This link of a robot joins its roll axis to the pitching wrist. Datum: wrist centre; x across, y rearward, in mm.

- Roll spindle: 70 spigot ending at y 645, six 9 mm holes on a 55 circle, 40 cable bore. A fixed case begins at y 655.
- Wrist: x −38 to 40, pitches ±180° about x, sweeps a 105 radius.
- Left wrist bearing: 80 outside, x −58.5 to −45.5. The right one sits in a separate cover on a face at x 37.
- Gear shafts at y 87.5, 138.1 and 190; their bearings, 32, 28 and 28 outside, start at x −53.5 and run inward.
- A gear cover on a face at x −73 holds the shafts' left bearings: sixteen M4 screws, two 6 mm dowels.
- Motor at y 239 on a face at x −38: 70 spigot, four M6 on a 90 circle.
- Load: 20 kg 200 ahead of the datum, plus a 4.5 kg wrist; three times that in motion.
- Wires run from spindle to motor and right cover. Coolant splash. Low mass.
- 1,500 yearly.

Low mass and enclosed rooms for gears and wires point to a cored sand casting in A356, about 7.6 kg. One core forms the wire and motor room, another the gear room. Outer faces have 1.5° of draft, and milling comes from three sides.

One thick prong on the left holds the wrist bearing and gears. The right side stays open for the separate cover, so the wrist can be fitted sideways. The throat lies at y 110, 5 mm behind the wrist's sweep.

The wrist and gear-shaft seats in the casting are all bored from the left, which keeps their centres true. The motor seat is cut from the right.

The neck is 112 mm across with an 86 mm cored room. A 96 × 52 mm window gives access to the wires, and is the weak section: about 53 cm³ by estimate. With the link's own weight, roughly 200 N m acts there at rest; 3 × 200 / 53 gives 11 MPa.

A 70.02 mm seat, 9 mm deep, takes the spindle.

CAD program (CadQuery, mm):

```python
"""Forearm."""

import math
import cadquery as cq

X, Y, Z = cq.Vector(1, 0, 0), cq.Vector(0, 1, 0), cq.Vector(0, 0, 1)
FLATS, BORES, HOLES = ("face", "pocket", "notch"), ("bore", "seat"), ("tap", "tap through", "ream")


class Cut:
    def __init__(self, kind, out, spots, d, depth, inner=0):
        self.kind, self.out, self.spots = kind, out, spots
        self.d, self.depth, self.inner = d, depth, inner


def on_x(x, points):
    return [cq.Vector(x, y, z) for y, z in points]


def on_y(y, points):
    return [cq.Vector(x, y, z) for x, z in points]


def on_z(z, points):
    return [cq.Vector(x, y, z) for x, y in points]


def polar(radius, angle, centre=(0, 0)):
    return centre[0] + radius * math.cos(math.radians(angle)), centre[1] + radius * math.sin(math.radians(angle))


def ring(count, pcd, centre=(0, 0), start=0):
    return [polar(pcd / 2, start + 360 * k / count, centre) for k in range(count)]


def box(u0, u1, v0, v1):
    return [(u0, v0), (u1, v0), (u1, v1), (u0, v1)]


def square(side, centre=(0, 0)):
    return ring(4, side * math.sqrt(2), centre, 45)


def both(points):
    """The points and their mirror images, in order round an outline."""
    return [*points, *[(u, -v) for u, v in reversed(points)]]


def centres(one, other):
    module, count = one
    return module * (count + other[1]) / 2


O = (0, 0)
STOCK, DRAFT, LEAD_IN = 3, 1.5, 0.5
SLIP = 0.02
MARK_WIDE = 2
MARK_DEEP = 1
DOWEL = 6
DOWEL_IN = 10
DOWEL_OUT = 6
BALL_BEARINGS = {6001: (12, 28, 8), 6201: (12, 32, 10)}
RING_GRIP = 0.012
NIP = 0.1
CORD_DEEP = 1.2
CORD_WIDE = 2.1
GASKET_GAP = 0.4
PITCH = {4: 0.7, 5: 0.8, 6: 1, 8: 1.25}
TAP_DRILL = {4: 3.3, 5: 4.2, 6: 5, 8: 6.8}


def sealed_seat(out, spots, d, depth):
    """A seat with the recess for a face O-ring round its mouth."""
    return Cut("bore", out, spots, round(d) + 2 * CORD_WIDE, CORD_DEEP), Cut("seat", out, [p - out * CORD_DEEP for p in spots], d, depth - CORD_DEEP)


def zero_mark(out, start, end):
    """A notch that stands opposite its mate on the next link when the axis is at its zero"""
    side = out.cross(end - start).normalized() * (MARK_WIDE / 2)
    return Cut("notch", out, [start - side, end - side, end + side, start + side], MARK_WIDE, MARK_DEEP, 0.49 * MARK_WIDE)


MOTOR_SEAT = 5.5
MOTOR_PCD, MOTOR_SPIGOT = 90, 70
J4_LINER_D = 40
LINER_PLAY = 0.2
# module and count
J5_GEAR_TEETH, J5_IDLER_TEETH = (1.25, 76), (1.25, 64)
J5_SLOW_TEETH, J5_SHAFT_TEETH = (1.25, 66), (1.25, 17)
J5_FAST_TEETH, J5_PINION_TEETH = (1, 74), (1, 24)
NECK_HOLES = ring(6, 55)
J5_RETAINER_HOLES = ring(16, 89, start=11.25)
STAY_HOLES = (-13, -25)

CASE_FRONT = 655
FORK_LEFT, FORK_IN, FORK_RIGHT, FORK_HALF, FORK_R, THROAT = -73, -41, 37, 60, 10, 110
FORK_PLAN = [(-78, -59), (FORK_IN, -59), (FORK_IN, 99), (-32, THROAT), (42, THROAT), (42, 384), (10, 390), (10, 434), (-60, 434), (-60, 384), (-56, 376), (-68, 360), (-70, 338), (-78, 332)]
NECK_D, NECK_END, NECK_FLAT, NECK_SEAT, NECK_WINDOW = 112, CASE_FRONT - 1, 43, 9, box(416, 512, -26, 26)
WAIST_ROOM = [(320, -59, 24, 50), (356, -59, 24, 50), (376, -47, 24, 44), (424, -47, 24, 44)]
SCOOP_ANGLE, SCOOP_D, SCOOP_OFF = 40, 110, 15
FORK_PAD_Z, FORK_PAD_HOLES = 61, square(30, (0, 408))
J5_BEARING_IN = -45.5
J5_RING_X = -58.5
J5_WALL = -53.5
J5_MOTOR_X = -38
FORK_STAY = (292, 12)
J5_IDLER_Y = centres(J5_GEAR_TEETH, J5_IDLER_TEETH)
J5_SLOW_Y = J5_IDLER_Y + centres(J5_IDLER_TEETH, J5_SHAFT_TEETH)
J5_FAST_Y = J5_SLOW_Y + centres(J5_SLOW_TEETH, J5_SHAFT_TEETH)
J5_MOTOR_Y = J5_FAST_Y + centres(J5_FAST_TEETH, J5_PINION_TEETH)
J5_SHAFT_SPOTS, J5_MOTOR_SPOT = [(y, 0) for y in (J5_IDLER_Y, J5_SLOW_Y, J5_FAST_Y)], (J5_MOTOR_Y, 0)
J5_BEARINGS = [6201, 6001, 6001]  # of each shaft, in the wall; both tooth forces add on the idler, to 4.6 kN at the peak
GEAR_COVER_DOWELS = [(110, 51), (200, -51)]
GEAR_DOWEL_OUT = 5.5
GEAR_COVER_LUGS = (-22, 35, 86, 158, 230, 295)
GEAR_COVER_HOLES = both([(-51, 22), *[(y, 51) for y in GEAR_COVER_LUGS], (320, 26)])
PRONG_HOLES, PRONG_DOWELS = both([(134 + 70 * k, 51) for k in range(4)]), [(166, 50.5), (304, -50.5)]
NECK_PLATE_HOLES = both([(399, 42), (462.5, 42), (526, 42)])
STAND_SPOT = (421, 30)
FOREARM_CUTS = [
    Cut("face", -X, on_x(FORK_LEFT - 5, box(-62, 338, -62, 62)), 0, 5),
    Cut("bore", -X, on_x(FORK_LEFT, [O]), 101, J5_RING_X + NIP - FORK_LEFT),
    Cut("pocket", -X, on_x(FORK_LEFT, box(22, 100, -44, 44)), 0, 13, 10.5),
    Cut("pocket", -X, on_x(FORK_LEFT, box(66, 296, -44, 44)), 0, J5_WALL - FORK_LEFT, 10.5),
    Cut("seat", -X, on_x(J5_RING_X + NIP, [O]), 80, J5_BEARING_IN - J5_RING_X - NIP),
    Cut("seat", -X, on_x(J5_BEARING_IN, [O]), 70, 5.5),
    *[cut for p, number in zip(J5_SHAFT_SPOTS, J5_BEARINGS) for _, d, wide in [BALL_BEARINGS[number]] for cut in (
        Cut("seat", -X, on_x(J5_WALL, [p]), d - RING_GRIP, wide),
        Cut("bore", -X, on_x(J5_WALL + wide, [p]), d - 6, 0.5))],
    Cut("ream", -X, on_x(FORK_LEFT, GEAR_COVER_DOWELS), DOWEL, DOWEL_IN + DOWEL_OUT - GEAR_DOWEL_OUT),
    Cut("tap through", X, on_x(FORK_IN, J5_RETAINER_HOLES), 3, FORK_IN - J5_RING_X),
    Cut("tap", -X, on_x(FORK_LEFT, GEAR_COVER_HOLES), 4, 11),
    Cut("pocket", X, on_x(FORK_RIGHT + 5, box(98, 376, -70, 70)), 0, 5, 10.5),
    Cut("pocket", X, on_x(NECK_FLAT + 5, box(372, 540, -66, 66)), 0, 5 + GASKET_GAP, 10.5),
    Cut("pocket", X, on_x(J5_MOTOR_X + STOCK, box(J5_MOTOR_Y - 42, 316, -41.5, 41.5)), 0, STOCK, 10.5),
    Cut("tap", X, on_x(J5_MOTOR_X, [(FORK_STAY[0], FORK_STAY[1] + z) for z in STAY_HOLES]), 5, 7),
    *sealed_seat(X, on_x(J5_MOTOR_X, [J5_MOTOR_SPOT]), MOTOR_SPIGOT, MOTOR_SEAT),
    Cut("bore", X, on_x(J5_MOTOR_X - MOTOR_SEAT, [J5_MOTOR_SPOT]), 30, 10.5),
    Cut("tap through", -X, on_x(J5_WALL, ring(4, MOTOR_PCD, J5_MOTOR_SPOT, 45)), 6, J5_MOTOR_X - J5_WALL),
    Cut("tap", X, on_x(FORK_RIGHT, PRONG_HOLES), 5, 8.5),
    Cut("ream", X, on_x(FORK_RIGHT, PRONG_DOWELS), DOWEL, DOWEL_IN),
    Cut("tap", X, on_x(NECK_FLAT - GASKET_GAP, NECK_PLATE_HOLES), 5, 10.5),
    Cut("tap", X, on_x(NECK_FLAT - GASKET_GAP, [STAND_SPOT]), 4, 8.5),
    Cut("pocket", X, on_x(24, box(372, 444, FORK_PAD_Z, FORK_PAD_Z + 22)), 0, 48, 10.5),
    Cut("face", Y, on_y(NECK_END + 4.5, square(NECK_D + 2)), 0, 4.5),
    Cut("seat", Y, on_y(NECK_END, [O]), 70 + SLIP, NECK_SEAT),  # takes the J4 spindle on flange sealant, which keeps water out of the neck
    Cut("bore", Y, on_y(NECK_END - NECK_SEAT, [O]), J4_LINER_D + LINER_PLAY, 31),
    Cut("tap", Y, on_y(NECK_END - NECK_SEAT, NECK_HOLES), 8, 20),
    zero_mark(Y, *on_y(NECK_END, [(0, NECK_D / 2 - 8), (0, NECK_D / 2 + 2)])),
]
FOREARM_DRILLING = [Cut("tap", Z, on_z(FORK_PAD_Z, FORK_PAD_HOLES), 5, 10), Cut("tap", -Y, [cq.Vector(-51, FORK_PLAN[0][1], 0)], 6, 8), Cut("tap", X, [cq.Vector(FORK_IN, 94, 30)], 4, 6)]


def outline(spots, radius=0):
    face = cq.Face.makeFromWires(cq.Wire.makePolygon(spots, close=True))
    return face.fillet2D(radius, face.Vertices()) if radius else face


def prism(spots, way, radius=0):
    return cq.Solid.extrudeLinear(outline(spots, radius), way)


def inset(spots, by, normal):
    """The polygon with every side moved inward."""
    turn = sum(a.cross(b).dot(normal) for a, b in zip(spots, spots[1:] + spots[:1]))
    inward = [normal.cross(b - a).normalized() * math.copysign(1, turn) for a, b in zip(spots, spots[1:] + spots[:1])]
    return [p + (inward[k - 1] + inward[k]) * (by / (1 + inward[k - 1].dot(inward[k]))) for k, p in enumerate(spots)]


def drafted(spots, way, radius=0, draft=DRAFT, twice=False):
    """A prism that narrows along way; twice: to both sides of the outline, which is then the parting."""
    small = inset(spots, way.Length * math.tan(math.radians(draft)), way.normalized())
    levels = [[p - way for p in small]] * twice + [spots, [p + way for p in small]]
    return cq.Solid.makeLoft([outline(level, radius).outerWire() for level in levels], True)


def rod(spot, way, d):
    return cq.Solid.makeCylinder(d / 2, way.Length, cq.Vector(*spot), way)


def spun(profile):
    """A body of revolution about z from (radius, z) corners."""
    return cq.Workplane("XZ").polyline(profile).close().revolve(360, (0, 0, 0), (0, 1, 0)).val()


def drill_point(r, deep):
    """140 degrees, with its chisel edge."""
    return [(r, -deep), (0.1, -deep - 0.36 * r), (0, -deep - 0.36 * r)]


def cutter(cut):
    """What a round feature takes away, with its mouth at z = 0."""
    r, deep = cut.d / 2, cut.depth
    if cut.kind == "tap":
        core, drilled = TAP_DRILL[cut.d] / 2, deep + 3 * PITCH[cut.d]
        return spun([(0, 0), (r, 0), (r, -deep), (core, -deep), *drill_point(core, drilled)])
    if cut.kind == "ream":
        return spun([(0, 0), (r, 0), *drill_point(r, deep + 1)])
    if cut.kind == "seat":
        return spun([(0, 0), (r + LEAD_IN, 0), (r, -LEAD_IN), (r, -deep), (0, -deep)])
    return spun(box(0, r, -deep, 0))


def at(point, axis):
    """The place whose z lies along axis."""
    return cq.Location(cq.Plane(point, X if axis.z else Z, axis))


def machine(part, cuts):
    """Takes the listed faces, pockets, bores and holes from the part."""
    flats = [prism(cut.spots, cut.out * -cut.depth, cut.inner) for cut in cuts if cut.kind in FLATS]
    bores, holes = ([cutter(cut).moved(at(spot, cut.out)) for cut in cuts if cut.kind in kinds for spot in cut.spots] for kinds in (BORES, HOLES))
    for tools in (flats, bores, holes):
        part = part.cut(cq.Workplane().newObject(tools))
    return part


def forearm_outside():
    side = both([(-FORK_HALF, 25), (-25, FORK_HALF), (360, FORK_HALF), (440, FORK_HALF - 6)])
    flat = NECK_FLAT + STOCK + 1.5
    neck = (
        cq.Workplane(obj=rod((0, 376, 0), Y * (NECK_END + 20 - 376), NECK_D))
        .union(prism(on_y(380, box(0, 52, -52, 52)), Y * 160, 3))
        .intersect(drafted(on_z(0, [(-70, 370), (flat, 370), (flat, 541), (62, 572), (62, NECK_END + 4.5), (-70, NECK_END + 4.5)]), Z * 70, twice=True))
    )
    forearm = (
        cq.Workplane(obj=drafted(on_z(0, FORK_PLAN), Z * 70, 2.5, twice=True))
        .intersect(prism(on_x(-80, side), X * 125, FORK_R))
        .union(neck)
        .union(drafted(on_z(50, box(-23, 23, 385, 431)), Z * (FORK_PAD_Z + 2 - 50), 3, 5))
    )
    for hand in (1, -1):
        start = polar(SCOOP_OFF, hand * (SCOOP_ANGLE + 90), polar(95, hand * SCOOP_ANGLE))
        scoop = cq.Workplane(obj=rod((0, *start), cq.Vector(0, *polar(110, hand * SCOOP_ANGLE)), SCOOP_D))
        forearm = forearm.cut(scoop.intersect(prism(on_x(-32, square(500)), X * 100)))
    return forearm


def forearm_rooms():
    waist = cq.Solid.makeLoft([outline(on_y(y, box(left, right, -half, half)), 8).outerWire() for y, left, right, half in WAIST_ROOM], True)
    room = (
        cq.Workplane(obj=prism(on_y(142, box(J5_MOTOR_X + STOCK, 24, -50, 50)), Y * 205, 8))
        .union(prism(on_y(305, box(-64, 0, -50, 50)), Y * 26, 8))
        .union(prism(on_x(0, box(142, 347, -44, 44)), X * 70, 10))
        .union(waist)
        .union(rod((-6, 384, 0), Y * 232, 86))
        .union(rod((0, 600, 0), Y * 85, 34))
        .union(prism(on_x(0, NECK_WINDOW), X * 70, 12))
    )
    gear_room = (
        cq.Workplane(obj=prism(on_x(-100, box(76, 293, -41, 41)), X * 43.5, 12))
        .union(prism(on_x(-100, box(25, 100, -41, 41)), X * 37, 12))
        .union(rod((-100, 0, 0), X * 38.5, 94))
        .union(rod((-100, 0, 0), X * 52, 62))
    )
    return room, gear_room


forearm = forearm_outside()
for room in forearm_rooms():
    forearm = forearm.cut(room)

result = machine(forearm, FOREARM_CUTS + FOREARM_DRILLING)
```
